Design the housing between a steered drive wheel and the lid it hangs from. Datum: where the vertical steering axis crosses the wheel axis; y runs along the wheel axis, z up.

- Tyre: 230 mm diameter, y ±35. Its hub is hollow from y -6 toward the housing, 148 across; in it a 100 mm shaft flange ends at y 3.
- Along the wheel axis: seal 62 × 7 from y 6; bearing cup 72 from y 18; crown gear 124 across, y 54 to 74; cover at y 130 with a 134 spigot, O-ring (135 across when fitted) and six M6 on 151.
- Upright at y 85: bearing cartridge 58, its 84 flange seated at z 130, four M6 on 71.
- Above it: gear 138 across, z 143 to 161, driven from the steering axis.
- Lid at z 173: M8 at (±30, -73), (±79, 30), (±79, 95), (±38, 154); 6 mm dowels at (±79, 62.5).

Load 1,000 kg and 400 Nm at the wheel. Oil inside, wet floors outside. 200 yearly.

Two crossed shafts, an oil bath and an open gear pan make a shape that would take many welds, so it is sand-cast in iron round one core. At 200 a year a pattern is enough. Three milling set-ups then finish the bores and faces.

The crown gear runs in a drum with a 20 mm wall, the upper gear in a pan with a 14 mm wall. Only a neck round the cartridge joins them, and the wheel's load acts 85 mm beside it. At 88 mm outside and 58 inside, the neck bends with 9.8 kN × 85 mm / 54,300 mm³ = 15 MPa, about 21 with the wheel's peak push of 3.5 kN at the floor.

The pan's floor takes the neck's whole moment, 1,170 Nm at mid-thickness with that push. Over the tyre there is room for only 11 mm. If the whole floor were so thin, as a round plate clamped at 72 mm radius it would bend with 0.71 × 1,170 Nm / (72 mm × (11 mm)²) = 96 MPa, and the upward load would add 22. Toward the steering axis the wall is farther off, so the true stress would be higher. Grey iron of grade 250 bears about 120 MPa in repeated bending, which would leave nothing for bumps. So from y 40 back, 5 mm clear of the tyre's side, the floor is 25 mm thick and reaches down to z 107 instead of z 121. Were it 25 mm thick all round the neck, the same sum would give 23 MPa. But the neck's edge stands at y 41, and just in front of it the tyre keeps the floor at 11 mm. The thick part is then held on three sides only and bends more. If the thin part bore nothing and the thick part twice its share, that would be 2 × 23 = 46 MPa, which leaves room for bumps. This sum is rough, so a finite-element calculation must confirm it before the pattern is made.

The pan's underside passes 6 mm above the tyre and rises slightly toward its edges as draft. The step behind the tyre draws back toward the edges likewise. The O-ring stands 135 mm across before it enters a 134 mm bore, so a 20° lead-in opens the mouth to 135.8 mm.

CAD program (FreeCAD, mm):

```python
"""Gear case. Here z counts from the floor, 115 mm below the wheel axis."""

import math
import FreeCAD as App
import Part
from FreeCAD import Vector

SIDES = (-1, 1)
PITCH = {3: 0.5, 4: 0.7, 5: 0.8, 6: 1, 8: 1.25, 10: 1.5, 12: 1.75, 16: 2}
HOUSING_FIT = 0.03
WHEEL_D = 230
AXLE_Z = WHEEL_D / 2
SPUR_MODULE = 2
MOTOR_TEETH = 18
SPUR_TEETH = 67
SHAFT_Y = SPUR_MODULE * (MOTOR_TEETH + SPUR_TEETH) / 2
CASE_TOP, DISH_Z, DISH_FLOOR, DISH_R, DISH_WALL = 288, 236, 247, 86, 14
STEP_Y, STEP_Z = 40, 222  # behind the tyre the dish's floor is 25 thick, to bear the neck's moment
BARREL_R, BARREL_BORE, NECK_R = 84, 134, 44
NOSE_Y, CUP_Y, BARREL_Y, COVER_Y = 6, 18, 50, 130
CARTRIDGE_D = 58
CARTRIDGE_SEAT_Z = 245
CARTRIDGE_FLANGE = (84, 6)
CASE_SCREWS = [(s * x, y) for s in SIDES for x, y in ((30, -73), (79, 30), (79, 95), (38, 154))]
LID_DOWELS = [(s * 79, 62.5) for s in SIDES]
DOWEL_D = 6
IRON_FIT = 0.01
COVER_PCD = 151
CARTRIDGE_PCD = 71
COVER_LEAD, COVER_LEAD_ANGLE, COVER_LEAD_R = 2.5, 20, 1  # the case's lead-in for the cover's O-ring, with rounded edges (ISO 3601-2)
COVER_MOUTH_R = BARREL_BORE / 2 + COVER_LEAD * math.tan(math.radians(COVER_LEAD_ANGLE))


def ring_of(diameter, count, start=0):
    return [(diameter / 2 * math.cos(a), diameter / 2 * math.sin(a)) for a in (math.radians(start + 360 * k / count) for k in range(count))]


def spots(points, z=0, frame=App.Placement()):
    return [frame * App.Placement(Vector(x, y, z), App.Rotation()) for x, y in points]


AXLE = App.Placement(Vector(0, 0, AXLE_Z), App.Rotation(Vector(1, 0, 0), -90))  # z runs along the wheel shaft, toward the gear case


def rounded(corners):
    """A polygon's face; a corner given as (x, y, r) has that radius."""
    points, ends = [Vector(c[0], c[1], 0) for c in corners], []
    for k, (corner, p) in enumerate(zip(corners, points)):
        r = corner[2] if len(corner) > 2 else 0
        if not r:
            ends.append((p, None, p))
            continue
        a, b = (points[k - 1] - p).normalize(), (points[(k + 1) % len(points)] - p).normalize()
        half = a.getAngle(b) / 2
        ends.append((p + a * (r / math.tan(half)), p + (a + b).normalize() * (r / math.sin(half) - r), p + b * (r / math.tan(half))))
    edges = []
    for (start, middle, end), following in zip(ends, ends[1:] + ends[:1]):
        if middle is not None:
            edges.append(Part.Arc(start, middle, end).toShape())
        if (following[0] - end).Length > 1e-6:
            edges.append(Part.makeLine(end, following[0]))
    return Part.Face(Part.Wire(edges))


def spun(*profile):
    """The solid that a profile of (radius, z) sweeps about z."""
    face = rounded(profile).rotated(Vector(0, 0, 0), Vector(1, 0, 0), 90)
    return face.revolve(Vector(0, 0, 0), Vector(0, 0, 1), 360)


def blind(places, diameter, depth):
    r = diameter / 2
    hole = spun((0, 1), (r, 1), (r, -depth), (0, -depth - 0.6 * r))
    return [hole.transformed(place.toMatrix()) for place in places]


def tapped(places, size, depth):
    """Blind threads, drilled three pitches deeper."""
    core, deep = round(size - PITCH[size] + 0.01, 1) / 2, depth + 3 * PITCH[size]
    hole = spun((0, 1), (size / 2, 1), (size / 2, -depth), (core, -depth), (core, -deep), (0, -deep - 0.6 * core))
    return [hole.transformed(place.toMatrix()) for place in places]


def post(diameter, z0, z1, at=(0, 0)):
    return Part.makeCylinder(diameter / 2, z1 - z0, Vector(at[0], at[1], z0))


def dish(r, z0, z1):
    wire = Part.Wire([
        Part.Arc(Vector(-r, 0, z0), Vector(0, -r, z0), Vector(r, 0, z0)).toShape(),
        Part.makeLine(Vector(r, 0, z0), Vector(r, SHAFT_Y, z0)),
        Part.Arc(Vector(r, SHAFT_Y, z0), Vector(0, SHAFT_Y + r, z0), Vector(-r, SHAFT_Y, z0)).toShape(),
        Part.makeLine(Vector(-r, SHAFT_Y, z0), Vector(-r, 0, z0)),
    ])
    return Part.Face(wire).extrude(Vector(0, 0, z1 - z0))


def gear_case_body(stock=0):
    """The casting's outside, with stock on the faces that are milled."""
    body = dish(DISH_R, STEP_Z, CASE_TOP + stock)
    for s in SIDES:  # draft
        corners = [Vector(x, -200, z) for x, z in ((0, STEP_Z), (s * 100, STEP_Z + 3), (s * 100, STEP_Z - 5), (0, STEP_Z - 5))]
        body = body.cut(Part.Face(Part.makePolygon(corners + corners[:1])).extrude(Vector(0, 400, 0)))
    for s in SIDES:  # room for the tyre, with the same draft above it and on the step
        along = Vector(s, 0.03, 0).normalize()
        corners = [Vector(0, STEP_Y, z) + along * u for u, z in ((0, STEP_Z - 5), (100, STEP_Z - 5), (100, DISH_Z + 3), (0, DISH_Z))]
        body = body.cut(Part.Face(Part.makePolygon(corners + corners[:1])).extrude(Vector(0, -200, 0)))
    body = body.removeSplitter()
    body = body.fuse(post(2 * NECK_R, AXLE_Z, DISH_FLOOR, (0, SHAFT_Y))).removeSplitter()
    barrel = spun((0, NOSE_Y - stock), (44, NOSE_Y - stock), (47, 37, 6), (BARREL_R, 43, 5), (BARREL_R, COVER_Y + stock), (0, COVER_Y + stock))
    return body.fuse(barrel.transformed(AXLE.toMatrix())).removeSplitter()


def dish_pocket(top):
    pocket = dish(DISH_R - DISH_WALL, DISH_FLOOR, top)
    return pocket.makeFillet(3, [e for e in pocket.Edges if abs(e.CenterOfMass.z - DISH_FLOOR) < 0.01])


# oil stands in the barrel; the spur stage and the upper pinion bearing are packed with grease
case = gear_case_body()
case = case.cut(dish_pocket(CASE_TOP))
# for a 62 seal, a 30207 cup and the cover
bore = spun((0, 0), (31, 0), (31, CUP_Y), (36 - HOUSING_FIT / 2, CUP_Y), (36 - HOUSING_FIT / 2, BARREL_Y), (BARREL_BORE / 2 - 3, BARREL_Y, 3), (BARREL_BORE / 2 - 3, COVER_Y - 10), (BARREL_BORE / 2, COVER_Y - 10),
            (BARREL_BORE / 2, COVER_Y - COVER_LEAD, COVER_LEAD_R), (COVER_MOUTH_R, COVER_Y, COVER_LEAD_R), (BARREL_R + 1, COVER_Y), (BARREL_R + 1, COVER_Y + 1), (0, COVER_Y + 1))
case = case.cut(bore.transformed(AXLE.toMatrix()))
case = case.cut(post(CARTRIDGE_D, AXLE_Z + 40, DISH_FLOOR, (0, SHAFT_Y)))
case = case.cut(post(CARTRIDGE_FLANGE[0] + 2, CARTRIDGE_SEAT_Z, DISH_FLOOR, (0, SHAFT_Y)))

holes = tapped(spots(CASE_SCREWS, CASE_TOP), 8, 18)
holes += blind(spots(LID_DOWELS, CASE_TOP), DOWEL_D - IRON_FIT, 14)
holes += tapped(spots(ring_of(CARTRIDGE_PCD, 4, 45), CARTRIDGE_SEAT_Z, App.Placement(Vector(0, SHAFT_Y, 0), App.Rotation())), 6, 13)
holes += tapped(spots(ring_of(COVER_PCD, 6), COVER_Y, AXLE), 6, 13)
for hole in holes:
    case = case.cut(hole)

result = case.removeSplitter()
Part.show(result)
```
